Please design the mouth through which a badge reel's cord leaves its case. The cord is braided polyester, 0.6 mm thick. Inside, it arrives about 46° off the guide's axis, from anywhere across a groove 5.4 mm wide; outside, the wearer may pull in any direction. Expect 10,000 pulls at about 1 N and now and then a 25 N snag.

The seat is shared by two ABS halves that close round the guide: 5.6 mm across and about 3.2 mm long, open at both ends, with the guide's outer mouth level with the case, and with a groove 6.6 mm across and 1.1 mm wide at its middle. The guide must not come out with the cord. At rest a bob, with a flat top 4.6 mm across, is pulled against the outer mouth and must stop there.

Indoor use; 20,000 a year.

A thin braid running over one spot wears plastic, so the guide is brass C260, nickel plated for a smooth, hard skin.

Both ends need a round mouth, since the cord bends at both. Each has a 1.5 mm radius, which is 2.5 times the cord's thickness. The two fill the 3.2 mm length but for 0.2 mm, so the cord meets no edge at any angle. The bore is 2 mm: the cord runs freely and the 4.6 mm bob cannot enter.

The body is 5.5 mm across. A collar, 6.5 mm across and 1 mm long, sits at mid-length in the groove of the seat and takes the snag. With the collar in the middle, the guide fits either way round.

It is cold headed, with both mouths sunk in the press. The web is pierced small and then reamed to size, because a torn edge in the bore would cut the cord.

CAD program (FreeCAD, mm):

```python
"""Cord guide. A ring with two round mouths; its collar is trapped between shell and cover."""

import math

import FreeCAD as App
import Part
from FreeCAD import Vector

GUIDE_D, GUIDE_BORE, GUIDE_L, MOUTH_R, COLLAR_D, COLLAR_L = 5.5, 2, 3.2, 1.5, 6.5, 1

COLLAR_Z = (GUIDE_L - COLLAR_L) / 2
GUIDE_SECTION = [(GUIDE_BORE / 2, 0), (GUIDE_D / 2, 0), (GUIDE_D / 2, COLLAR_Z), (COLLAR_D / 2, COLLAR_Z),
                 (COLLAR_D / 2, COLLAR_Z + COLLAR_L), (GUIDE_D / 2, COLLAR_Z + COLLAR_L), (GUIDE_D / 2, GUIDE_L), (GUIDE_BORE / 2, GUIDE_L)]

points = [Vector(x, 0, z) for x, z in GUIDE_SECTION]
radii = [0.2] * len(points)  # outer corners of guide and collar
radii[2] = radii[5] = 0  # the collar meets the guide in sharp corners
radii[0] = radii[7] = MOUTH_R  # the two mouths

# start, middle and end of the arc at each square corner
corners = []
for i, (point, radius) in enumerate(zip(points, radii)):
    back = (points[i - 1] - point).normalize() * radius
    ahead = (points[(i + 1) % len(points)] - point).normalize() * radius
    middle = point + (back + ahead) * (1 - math.sqrt(0.5))
    corners.append((point + back, middle, point + ahead))

edges = []
for i, (start, middle, end) in enumerate(corners):
    edges.append(Part.LineSegment(corners[i - 1][2], start).toShape())
    if radii[i] > 0:
        edges.append(Part.Arc(start, middle, end).toShape())

section = Part.Face(Part.Wire(edges))

result = section.revolve(Vector(0, 0, 0), Vector(0, 0, 1), 360)
Part.show(result)
```
